- Carries the left lower pivot of a camera lift's arm on a sewer crawler, and ties the lift's base to the front cover.
- Datum: deck surface and front axle; y runs rearward. The plate's inner face lies on the base's flat side.
- Front cover: two M4 threads at y −48 and −38, height 5.5, for raised countersunk screws.
- Base: an M6 thread at y 113, height 9. Its screw also clamps a 17.5 mm collar on the plate's outer face.
- Arm pivot at y 161, height 31: a flanged plain bush, 10 mm outside and 4.5 mm long below its flange, pressed in from the inner side. Up to 400 N when the crawler hangs from its hook.
- A link swings past, 8.5 mm outside the inner face.
- Sewage and grit. One per crawler, 150 a year.

All the interfaces lie in one plane, so this is a flat plate: 5 mm stainless 304, laser-cut, with the holes finished in a jig. Five millimetres leaves 3.5 mm to the swinging link, and backs the bush over its whole length, at a pressure of 400 / (10 × 4.5) = 9 MPa.

The lower edge is straight and stands on the deck. The strip is 22 mm high along most of its length, and rises at the rear in a tangent slope to a lug of radius 10.5 round the pivot. That leaves 5.5 mm of metal round the bush's bore, which is reamed to 10 mm because the laser's edge is no press fit.

The M6 hole is 6.1 mm, so that screw places the plate closely. The two front holes are 4.5 mm with 7.5 mm countersinks. The upper front corner is cut off by 10 × 11 mm.

The model, in CadQuery:

```python
"""Left lift plate, laid flat: x is the brief's y, y the height above the deck; z = 0 is the inner face, and z points outward."""

from math import acos, atan2, cos, degrees, hypot, radians, sin
import cadquery as cq

CLEAR = {1.6: 1.8, 2: 2.2, 2.5: 2.7, 3: 3.4, 4: 4.5, 6: 6.1}  # clearance drills
LEAD = 0.3  # lead-in of seats and shaft ends
AXLE_PITCH = 67
BODY_END = 105.5
COVER_T = 14.5
COVER_HEAD_D = 7.5  # DIN 966 M4
BODY_FRONT = AXLE_PITCH - BODY_END
NOSE_Y = BODY_FRONT - COVER_T
LIFT_PLATE_T = 5
LIFT_PLATE_H = 22
NOSE_BEVEL = (10, 11)
LUG_FOOT = 118
LUG_R = 10.5
NOSE_SCREWS = [(-48, 5.5), (-38, 5.5)]
PIVOT_A, PIVOT_B = (113, 9), (161, 31)
ARM_BUSH = (8, 10, 5.5, 15)


def polar(r, angle):
    return r * cos(radians(angle)), r * sin(radians(angle))


def tangent_point(point, centre, r, side):
    """Where a line from the point touches the circle."""
    dx, dy = point[0] - centre[0], point[1] - centre[1]
    x, y = polar(r, degrees(atan2(dy, dx) + side * acos(r / hypot(dx, dy))))
    return centre[0] + x, centre[1] + y


foot = (LUG_FOOT, LIFT_PLATE_H)
back = PIVOT_B[0] + LUG_R

plate = (
    cq.Workplane("XY")
    .moveTo(NOSE_Y, 0)
    .lineTo(back, 0)
    .lineTo(back, PIVOT_B[1])
    .tangentArcPoint(tangent_point(foot, PIVOT_B, LUG_R, -1), relative=False)
    .lineTo(*foot)
    .lineTo(NOSE_Y + NOSE_BEVEL[0], LIFT_PLATE_H)
    .lineTo(NOSE_Y, LIFT_PLATE_H - NOSE_BEVEL[1])
    .close()
    .extrude(LIFT_PLATE_T)
    .edges("|Z")
    .edges(cq.selectors.NearestToPointSelector((*foot, LIFT_PLATE_T / 2)))
    .fillet(10)
)

plate = (
    plate.faces(">Z")
    .workplane(origin=(0, 0, LIFT_PLATE_T))
    .pushPoints(NOSE_SCREWS)
    .cskHole(CLEAR[4], COVER_HEAD_D, 90)
)
plate = (
    plate.faces(">Z")
    .workplane(origin=(*PIVOT_A, LIFT_PLATE_T))
    .hole(CLEAR[6])
)
plate = (
    plate.faces("<Z")
    .workplane(origin=(*PIVOT_B, 0))
    .cskHole(ARM_BUSH[1], ARM_BUSH[1] + 2 * LEAD, 90)
)

result = plate
```
